A carbon propeller is held on its motor by four M3 button-head screws on a 20 mm circle, with heads 5.7 mm across, and its laminate must not be crushed under them. The piece wanted lies between the heads and the hub's flat top, which is 31 mm across, and leaves room for a 10 mm centring pilot that ends 2 mm above that top. Thrust is 74 N upward, the piece spins at up to 3,600 rpm in the open air, and six aircraft rotors times 400 aircraft makes 2,400 a year.

Under the bare heads only about 66 mm² of laminate would carry the clamping force. A ring over the hub's top touches about 540 mm², but does not load it evenly: through 2 mm of aluminium, at 30° to the screw, each head's force spreads to a circle about 8 mm across. That makes about 165 mm² for the four, two and a half times as much as under the bare heads, and cuts the mean pressure there by 60%.

I cut it by laser from 2 mm 6061-T6, which brings its top level with the pilot. At 29 mm outside it stays within the hub's flat face and reaches 1.6 mm past the screw heads. The 10.4 mm bore clears the pilot, so the ring does not fight the propeller for its centre, and the four holes are 3.4 mm. The shape is symmetrical, which keeps it in balance and lets it go on either way up.

CAD program (CadQuery, mm):

```python
"""Clamp plate."""

import cadquery as cq

PLATE = 2  # flat metal pieces
M3_CLEAR = 3.4
PROP_PILOT = 10
PROP_PCD = 20
CLAMP_D = 29

result = (
    cq.Workplane("XY")
    .circle(CLAMP_D / 2)
    .circle(PROP_PILOT / 2 + 0.2)
    .polarArray(PROP_PCD / 2, 45, 360, 4)
    .circle(M3_CLEAR / 2)
    .extrude(PLATE)
)
```
